The turning face of a robot joint has to pass 11 N m, and up to 800 N across the axis, from three planet gears to the arm's link. Depths run from that face: the link bolts on with six M3 screws on a 25 mm circle, and three hardened pins, 4 mm across on a 20.4 mm circle with a screw 30° either side of each, stand out 2.5 mm to locate it and reach back to carry the planets. A 30 mm bearing bore, 4 mm wide, ends at 8.3 mm, where the other half of the carrier meets the part with M3 threads on the 25 mm circle, midway between the pins; a bearing of 5 x 10 x 4 mm for the input shaft lies at 2.6 to 6.6 mm; and a fixed cover with a 34.6 mm bore surrounds the front from 2 mm down. Grease must stay in; 3,000 a year.

Each pin pushes with 11 / 3 / 0.0102 = 360 N, and the part turns with the arm, so I want strength at low mass: 7075-T6, turned from bar. Both bearing seats are cut in one chucking, which keeps them concentric. A 32.4 mm shoulder bears on the large bearing's inner ring only, and a 9 mm lip stops the small one.

The 34 mm rim runs inside the cover with a gap of 0.3 mm, which slows dust without rubbing. The pin holes are reamed to 3.98 mm for a press fit over 8 mm.

Three M3 screws clamp the carrier from the front. Their counterbores are 3.1 mm deep, so the heads lie below the face. The link's six threads are blind at 5 mm: no long screw can reach a planet, and no grease gets out through them.

The part in CadQuery (millimetres):

```python
"""Output flange. The carrier meets it at z = 0, and the turning face lies at z = 8.3: depths from that face run toward -z."""

import cadquery as cq

CLEAR_D = {2: 2.2, 2.5: 2.7, 3: 3.2}
LEAD_IN = 0.3  # chamfer on bearing seats, pin holes and the front recess
EDGE = 0.2  # broken edges
MAIN_BORE = 30
MAIN_W = 4
MAIN_LAND = 32.4
SMALL_D = 10
MAIN_JOURNAL_D = MAIN_BORE - 0.01
SMALL_SEAT_D = SMALL_D - 0.01
REAR_T, RING_H, FRONT_T = 5, 17, 3.5
BOSS_H = 2
HUB_RECESS_H = 1.7
CAP_STANDS = 10.5
PLANETS = 3
PLANET_R = 10.2
FLANGE_D, FLANGE_PROUD, FLANGE_RIM_H, FLANGE_CHAMFER = 34, 2, 2.4, 0.5
MOUTH_D, MOUTH_H, LIP_D, SMALL_DEPTH = 12.5, 0.6, 9, 2.6
PIN_D = 4
PIN_PRESS = 0.02
FLANGE_PCD, OUTPUT_M, OUTPUT_THREADS, OUTPUT_THREAD_H = 25, 3, 6, 5
FLANGE_M = 3
FLANGE_CBORE_D = 6
FLANGE_CBORE_H = 3.1
MAIN_PROUD = 1.5
Z_REAR = CAP_STANDS
Z_RING = Z_REAR + REAR_T
Z_FRONT = Z_RING + RING_H
Z_BOSS = Z_FRONT + FRONT_T + BOSS_H
Z_FACE = Z_BOSS + FLANGE_PROUD
Z_HUB_TOP = Z_FRONT + HUB_RECESS_H
Z_FLANGE = Z_HUB_TOP + MAIN_PROUD - MAIN_W
FLANGE_H = Z_FACE - Z_FLANGE


def profile(*corners):
    """The (radius, z) outline of a turned piece, from corners (diameter, z) or (diameter, z, chamfer)."""
    places, outline = [cq.Vector(c[0] / 2, c[1]) for c in corners], []
    for k, corner in enumerate(corners):
        here, sides = places[k], (places[k - 1], places[(k + 1) % len(places)])
        outline += [here + (side - here).normalized() * corner[2] for side in sides] if len(corner) == 3 else [here]
    return [(p.x, p.y) for p in outline]


FLANGE_PROFILE = profile(
    (SMALL_SEAT_D, 0, LEAD_IN), (MAIN_JOURNAL_D, 0, LEAD_IN), (MAIN_JOURNAL_D, MAIN_W), (MAIN_LAND, MAIN_W), (MAIN_LAND, FLANGE_H - FLANGE_RIM_H),
    (FLANGE_D, FLANGE_H - FLANGE_RIM_H, EDGE), (FLANGE_D, FLANGE_H, FLANGE_CHAMFER), (MOUTH_D, FLANGE_H, LEAD_IN), (MOUTH_D, FLANGE_H - MOUTH_H),
    (LIP_D, FLANGE_H - MOUTH_H, EDGE), (LIP_D, FLANGE_H - SMALL_DEPTH), (SMALL_SEAT_D, FLANGE_H - SMALL_DEPTH))
POST_START, OUTPUT_START = 180 / PLANETS, 180 / OUTPUT_THREADS

flange = (
    cq.Workplane("XZ")
    .polyline(FLANGE_PROFILE)
    .close()
    .revolve(360, (0, 0, 0), (0, 1, 0))
    .faces(">Z")
    .workplane(origin=(0, 0, FLANGE_H))
    .polarArray(PLANET_R, 0, 360, PLANETS)
    .cskHole(PIN_D - PIN_PRESS, PIN_D + 2 * LEAD_IN, 90)
    .polarArray(FLANGE_PCD / 2, POST_START, 360, PLANETS)
    .hole(CLEAR_D[FLANGE_M])
    .polarArray(FLANGE_PCD / 2, POST_START, 360, PLANETS)
    .cskHole(FLANGE_CBORE_D, FLANGE_CBORE_D + 2 * EDGE, 90, FLANGE_CBORE_H)
    # Blind, so that no screw reaches a planet and no grease gets out
    .polarArray(FLANGE_PCD / 2, OUTPUT_START, 360, OUTPUT_THREADS)
    .cskHole(OUTPUT_M, OUTPUT_M + 2 * EDGE, 90, OUTPUT_THREAD_H)
)

result = flange
```
